I need the pieces that hold a wheeled robot's upper deck over its floor plate. The two plates are horizontal, 8 mm thick, and their facing surfaces must sit 185 mm apart. At each support point both plates have a 9 mm hole on one vertical axis, countersunk on the far side for an M8x25 screw. The worst case is somebody leaning on the robot's shoulders: 300 N along one support and 25 N across its top. A battery frame passes close to the rear pair, so stay within 36 mm across. Dry indoor use. We build one robot a year with four of these, and all four have to match in length or the deck rocks.

Length is what matters here, so I turn each post from 6061-T6 bar and face both ends to 185 mm.

The load is small. With both ends held, 25 N across gives 25 x 185 / 2 = 2.3 N m; on a 25 mm bar that is 1.5 MPa, plus less than 1 MPa from the 300 N. Strength would allow a thinner bar. I choose 25 mm for broad end faces that seat flat on the plates around an M8 thread, and it stays well inside the 36 mm allowed.

Each end is tapped M8, 20 mm deep. The 25 mm screw passes 8 mm of plate and engages 17 mm, so it never bottoms. The ends carry 0.5 mm chamfers. The post is the same at both ends and can't be fitted upside down.

The part in build123d (millimetres):

```python
"""Post."""

from functools import cache
from math import radians, tan
from build123d import *

CHASSIS_T = 8
FLOOR_Z = 112
DECK_Z = 305
POST_D = 25
POST_LENGTH = DECK_Z - CHASSIS_T - FLOOR_Z
PITCH = {2: 0.4, 2.5: 0.45, 3: 0.5, 4: 0.7, 5: 0.8, 6: 1, 8: 1.25, 16: 2}
CORE = {2: 1.6, 2.5: 2.05, 3: 2.5, 4: 3.3, 5: 4.2, 6: 5, 8: 6.8}
Z = Vector(0, 0, 1)
CUT = Mode.SUBTRACT


def stand(at, up=Z, x=None):
    """A place at a point, with its z along up."""
    return Plane(origin=at, z_dir=up, x_dir=x).location


def steps(start, *lands, edge=0.5, bore=False):
    """The outline (diameter, z) of a turned piece or its bore from lands (diameter, z of its end), with chamfered edges."""
    points, sign = [], -1 if bore else 1
    for k, (d, end) in enumerate(lands):
        before, after = (lands[i][0] if 0 <= i < len(lands) else d - sign * 99 for i in (k - 1, k + 1))
        first, last = (min(edge, sign * (d - other) / 4, (end - start) / 3) for other in (before, after))
        points += [(d - sign * 2 * first, start), (d, start + first)] if first > 0 else [(d, start)]
        points += [(d, end - last), (d - sign * 2 * last, end)] if last > 0 else [(d, end)]
        start = end
    return points


def turn(outside, inside=None, mode=Mode.ADD):
    """Revolves an outline about z; a third number in a point is the radius of the arc that reaches it."""
    points = [*outside, *reversed(inside or [(0, outside[0][1]), (0, outside[-1][1])])]
    with BuildSketch(Plane.XZ) as section:
        with BuildLine():
            for a, b in zip(points, [*points[1:], points[0]]):
                if len(b) > 2:
                    RadiusArc((a[0] / 2, a[1]), (b[0] / 2, b[1]), -b[2])
                elif a[:2] != b[:2]:
                    Line((a[0] / 2, a[1]), (b[0] / 2, b[1]))
        make_face()
    revolve(section.sketch.faces(), Axis.Z, mode=mode)


def hole(at, along, d, depth, **more):
    return {"at": tuple(at), "along": tuple(along), "d": d, "depth": depth, **more}


def tapped(at, along, m, length, through=False):
    length += 2.5 * PITCH[m] * through
    return hole(at, along, CORE[m], length + 2 * PITCH[m], tap=m, tap_depth=length)


def drill(holes):
    """Cuts drilled, reamed, tapped and countersunk holes, each with the drill's point."""
    bits = []
    for h in holes:
        r, core = h.get("tap", h.get("ream", h["d"])) / 2, h["d"] / 2
        mouth = h.get("countersink", 0) / 2
        points = [(0, -0.5), (mouth + 0.5, -0.5), (r, mouth - r)] if mouth else [(0, -h.get("above", 0)), (r, -h.get("above", 0))]
        if r != core:
            full = h.get("tap_depth", h["depth"] - 0.5)
            points += [(r, full), (core, full)]
        points += [(core, h["depth"]), (0, h["depth"] + core / tan(radians(h.get("angle", 118) / 2)))]
        section = Face(Wire.make_polygon([(x, 0, z) for x, z in points]))
        bits.append(stand(h["at"], h["along"]) * Solid.revolve(section, 360, Axis.Z))
    add(bits, mode=CUT)


POST = steps(0, (POST_D, POST_LENGTH))
POST_HOLES = [tapped((0, 0, 0), Z, 8, 20), tapped((0, 0, POST_LENGTH), -Z, 8, 20)]


@cache
def make_post():
    with BuildPart() as part:
        turn(POST)
        drill(POST_HOLES)
    return part.part


result = make_post()
```
